This is the middle housing of a servo motor: it grips the stator and joins two end brackets whose faces stand 63 mm apart. Measured from the front face, the stator core runs from 8.5 to 56.5 mm and is 122.1 mm across. The front bracket's spigot is 120.94 mm across and the rear one's 121.94; both are 5.5 mm long and carry an O-ring of 1.5 mm cord.

Four M6 screws enter each end, 33 mm left of each side's middle, seen from the rear, and 59.5 mm up from the axis. The brackets' lugs there are 11 mm wide and reach 65 mm from the axis. The core has a groove 4.1 mm wide and 2.1 deep, 15° to the right of the bottom, seen from the rear, to take a 4 mm pin. Peak torque is 23.3 N m, with the frame at 100 °C and the core at 115 °C. Coolant splashes the outside. 30,000 are needed a year.

The section is the same from end to end, so I extrude it in 6063-T6, saw it and bore it. The ribs then cost no machining. On each side one fluted rib carries the screws, and another is slotted into three 1.6 mm fins for cooling.

The rear bore is 122 mm, 0.1 under the core, so the frame is shrunk on. That strains the 3 mm wall to about 0.1 / 122 × 70,000 = 57 MPa. When hot, aluminium outgrows steel by about 0.085 mm and little grip is left. A hole for a pressed pin therefore goes through the wall, with sealant round the pin to keep the coolant out, and the pin takes 23.3 / 0.060 = 390 N.

The front bore is 121 mm, which leaves a 0.5 mm step for the core to stop on. Both mouths open at about 20°, so that the O-rings slide in uncut. The M6 threads are 16 mm deep.

The model, in build123d:

```python
"""Frame. z runs along the axis to the rear, and y up; the front face lies at z = 18.5, not at 0."""

import functools
import math
from build123d import *

DRAFT = 1  # degrees; only the default of slope(), as this part has no draft
PITCH = {3: 0.5, 4: 0.7, 5: 0.8, 6: 1.0}
UNDERCUT_W, UNDERCUT_H = 1.3, 0.3  # at shoulders that a sharp edge meets
FRAME_FRONT, FRAME_REAR = 18.5, 81.5
FLANGE = 130
FRAME_D = 128
LUG_AT, LUG_W = 33, 11  # two ribs a side, which the brackets continue as lugs
BOLT_AT = (-LUG_AT, 59.5)
BOLT_M = 6
BOLT_TAP = 16
FLUTES, FLUTE_W, FLUTE_DEPTH = (-3.6, -1.5, 1.5, 3.6), 1, 0.7
SLOT_W, SLOT_PITCH, SLOT_DEPTH = 3.1, 4.7, 8
EXTRUDED_BORE = 120
FRONT_SPIGOT_D = 121
REAR_SPIGOT_D = 122
FRAME_LEAD = (0.6, 1.6)  # a 20 degree mouth takes the O-rings in
STACK_AT = 27
SHEET_T = 0.5
SHEETS = 96
STATOR_PIN = (4, 5)
STATOR_PIN_TURN = 195
STATOR_PIN_FIT = 0.03
STACK_L = SHEETS * SHEET_T
STACK_END = STACK_AT + STACK_L
ROW_L = STACK_L / 2


def slope(height, angle=DRAFT):
    return height * math.tan(math.radians(angle))


def four(x, y):
    """A place on the top side, and the same on the other three."""
    return [(x, y), (-y, x), (-x, -y), (y, -x)]


def outline(points, plane=Plane.XY):
    """A sketch through (x, y) points; a third number rounds that corner."""
    with BuildSketch(plane) as sketch:
        Polygon(*[p[:2] for p in points], align=None)
        for x, y, radius in (p for p in points if len(p) == 3):
            fillet(sketch.vertices().sort_by_distance((x, y, 0))[0], radius)
    return sketch.sketch


def section(*points):
    """A half section through (radius, z) points, to be revolved."""
    return outline(points, Plane.XZ)


def top_plane(y, z, x=0):
    """Looks down on the top side; its x runs along the shaft."""
    return Plane((x, y, z), x_dir=(0, 0, 1), z_dir=(0, 1, 0))


@functools.cache
def tapped(m, depth):
    """A blind thread going down from z = 0, with the core hole and its point below."""
    core, drilled = (m - PITCH[m]) / 2, drill_depth(m, depth)
    with BuildPart() as hole:
        revolve(section((0, 0), (m / 2, 0), (m / 2, -depth), (core, -depth), (core, -drilled), (0, -drilled - slope(core, 20))), Axis.Z)
    return hole.part


def drill_depth(m, depth):
    return depth + 2 * PITCH[m]


def lugs(z, at):
    """One of the two ribs of each side, at full size."""
    with BuildSketch(Plane.XY.offset(z)) as sketch:
        with PolarLocations(0, 4):
            with Locations((at, FLANGE / 2)):
                Rectangle(LUG_W, 2 * LUG_W, align=(Align.CENTER, Align.MAX))
    return sketch.sketch


def frame_profile():
    """The extruded section: on each side a fluted rib for the screws and a rib of three fins."""
    with BuildSketch() as profile:
        Circle(FRAME_D / 2)
        for at in (-LUG_AT, LUG_AT):
            add(lugs(0, at))
        fillet([v for v in profile.vertices() if max(abs(v.X), abs(v.Y)) > FLANGE / 2 - 0.01], 0.5)
        fillet([v for v in profile.vertices() if abs(math.hypot(v.X, v.Y) - FRAME_D / 2) < 0.01 and min(abs(v.X), abs(v.Y)) > 1], 0.8)
        with PolarLocations(0, 4):
            with Locations(*[(flute - LUG_AT, FLANGE / 2) for flute in FLUTES]):
                SlotOverall(2 * FLUTE_DEPTH, FLUTE_W, rotation=90, mode=Mode.SUBTRACT)
            with Locations((LUG_AT, FLANGE / 2)), GridLocations(SLOT_PITCH, 0, 2, 1):
                SlotOverall(2 * SLOT_DEPTH, SLOT_W, rotation=90, mode=Mode.SUBTRACT)
        Circle(EXTRUDED_BORE / 2, mode=Mode.SUBTRACT)
    return profile.sketch


def frame_bore():
    """From the front to the rear; the stator stops on the step."""
    front, rear = FRONT_SPIGOT_D / 2, REAR_SPIGOT_D / 2
    relief = [(rear + UNDERCUT_H, STACK_AT), (rear + UNDERCUT_H, STACK_AT + UNDERCUT_W), (rear, STACK_AT + 2 * UNDERCUT_W)]
    wide, long = FRAME_LEAD
    return [(front + wide, FRAME_FRONT), (front, FRAME_FRONT + long), (front, STACK_AT), *relief, (rear, FRAME_REAR - long), (rear + wide, FRAME_REAR)]


def stator_pin_plane():
    """On the frame's outside, looking outward."""
    return Plane(Rot(0, 0, STATOR_PIN_TURN) * top_plane(FRAME_D / 2, STACK_END - ROW_L / 2).location)


with BuildPart() as part:
    extrude(Pos(0, 0, FRAME_FRONT) * frame_profile(), FRAME_REAR - FRAME_FRONT, dir=(0, 0, 1))
    revolve(section((0, FRAME_FRONT), *frame_bore(), (0, FRAME_REAR)), Axis.Z, mode=Mode.SUBTRACT)
    for z, tilt in ((FRAME_FRONT, 180), (FRAME_REAR, 0)):
        with Locations(*[Location((x, y, z), (tilt, 0, 0)) for x, y in four(*BOLT_AT)]):
            add(tapped(BOLT_M, BOLT_TAP), mode=Mode.SUBTRACT)
    with BuildSketch(stator_pin_plane()):
        Circle((STATOR_PIN[0] - STATOR_PIN_FIT) / 2)
    extrude(amount=-STATOR_PIN[1], mode=Mode.SUBTRACT)

result = part.part
```
